- Carries a cleaning robot's track drive shaft where it leaves the hull, and lines it up with the gear motor inside.
- Datum: the hull wall's outer face, outward positive. The wall is 3 mm thick, with a 35.2 mm opening.
- Motor: its face lies on the wall's inside; boss 32 × 5.5 mm; four M5 threads on a 48 mm circle, at 45 degrees.
- Track plate: from 20 to 25 mm, opening 38.3 mm, with four 5.5 mm holes on a 48 mm circle, at 0 and 90 degrees, and notches at 45 degrees for screw heads.
- Bearings 20 × 32 × 7 at 5.7 to 12.7 and 33 to 40 mm; a 32 mm shaft seal, 7 wide, outside them.
- Wheel load: 450 N, 59.5 mm out.
- A dressed weld seam runs 33 mm below the axis.
- Wash water must stay out of the hull.
- 600 a year.

Two shafts must run in line, so one 32.02 mm bore takes both the motor's boss and the inner bearing. The outer bearing has 1.84 times the wheel's load, 450 × 50.3 / 27.3 = 830 N, which a solid turned body carries easily. It is turned from 6061 billet, nose first, and anodised.

A 60 mm flange, 20 thick, fills the space between wall and track plate. The motor's screws pass through it; between them, four M5 threads take the plate's screws. These holes end about 3 mm short of the wall side, so they open no path for water.

A 35 mm spigot centres the housing in the wall. Round it, a groove 1.4 mm deep squeezes a 1.8 mm O-ring by 0.4. That ring lies inside the motor's screw holes, so those screws need sealant.

The nose is 38 mm across, which leaves the motor's screw heads 0.75 mm and the plate's wider ones 0.25. A 2 mm chamfer on the flange's inner rim keeps it off the weld.

CAD program (FreeCAD, mm):

```python
"""Bearing housing."""

import math
import FreeCAD as App
import Part
from FreeCAD import Vector

PROFILE_W = 20
HOUSING_D, NOSE_D, HOUSING_L, HOUSING_BORE, HOUSING_SEATS, HOUSING_THREAD = 60, 38, 48, 29, (12.8, 33), 13
HOUSING_RELIEF = 2  # the flange's rim stands off the floor's weld
SPIGOT_D = 35
SPIGOT_L = 2.5
HOUSING_GROOVE = (2.5, 1.4)
TRAVEL_MOTOR = dict(d=56, gear=62, length=188, boss=(32, 5.5), pcd=48, thread=5, shaft=32, key=20)
BEARINGS = {"6001": (12, 28, 8, 17.1), "6804": (20, 32, 7, 23.8), "6900": (10, 22, 6, 13.8), "6901": (12, 24, 6, 15.8)}  # stainless, 2RS: bore, outside, width, inner ring
BEARING_PLAY = 0.02
CLEAR = {3: 3.4, 4: 4.5, 5: 5.5, 6: 6.6, 8: 8.4, 10: 10.5}
PITCH = {3: 0.5, 4: 0.7, 5: 0.8, 6: 1, 8: 1.25, 10: 1.5}


def polar(r, angle):
    return r * math.cos(math.radians(angle)), r * math.sin(math.radians(angle))


def bolt_circle(d, count=4, start=45):
    return [polar(d / 2, start + k * 360 / count) for k in range(count)]


def turned(*corners):
    """Half the section of a round piece, from its corners: (diameter, z) or (diameter, z, chamfer)."""
    spots, points = [Vector(c[0] / 2, 0, c[1]) for c in corners], []
    for k, (corner, spot) in enumerate(zip(corners, spots)):
        beside = (spots[k - 1], spots[(k + 1) % len(spots)])
        points += [spot + (other - spot).normalize() * corner[2] for other in beside] if len(corner) > 2 else [spot]
    return Part.Face(Part.makePolygon(points + points[:1]))


def drill_point(d):
    return d / 2 / math.tan(math.radians(59))


def tapped(d, depth):
    """The room of a blind thread below z = 0, with its tap drill and point."""
    pitch = PITCH[d]
    core, drilled = round(d - pitch, 1), depth + 3 * pitch
    section = turned((0, 0), (d, 0), (d, -depth), (core, -depth), (core, -drilled), (0, -drilled - drill_point(core)))
    return section.revolve(Vector(0, 0, 0), Vector(0, 0, 1), 360)


FLANGE_THREADS = bolt_circle(TRAVEL_MOTOR["pcd"], start=0)


def housing_blank():
    """One bore takes the motor's boss and the inner bearing, so that the two shafts run in line."""
    seat, (inner, outer) = BEARINGS["6804"][1] + BEARING_PLAY, HOUSING_SEATS
    section = turned(
        (seat, -SPIGOT_L, 0.5), (SPIGOT_D, -SPIGOT_L, 0.5), (SPIGOT_D, 0), (HOUSING_D, 0, HOUSING_RELIEF), (HOUSING_D, PROFILE_W, 0.5), (NOSE_D, PROFILE_W), (NOSE_D, HOUSING_L, 0.8),
        (seat, HOUSING_L, 0.5), (seat, outer), (HOUSING_BORE, outer), (HOUSING_BORE, inner), (seat, inner),
    )
    return section.revolve(Vector(0, 0, 0), Vector(0, 0, 1), 360)


def make_bearing_housing():
    blank, (wide, deep) = housing_blank(), HOUSING_GROOVE
    threads = [tapped(5, HOUSING_THREAD).translated(Vector(x, y, PROFILE_W)) for x, y in FLANGE_THREADS]
    holes = [
        Part.makeCylinder(CLEAR[5] / 2, SPIGOT_L + HOUSING_L, Vector(x, y, -SPIGOT_L))
        for x, y in bolt_circle(TRAVEL_MOTOR["pcd"])
    ]
    groove = Part.makeCylinder(SPIGOT_D / 2 + wide, deep).cut(Part.makeCylinder(SPIGOT_D / 2, deep))
    return blank.cut(holes + threads + [groove]).removeSplitter()


result = make_bearing_housing()
Part.show(result)
```
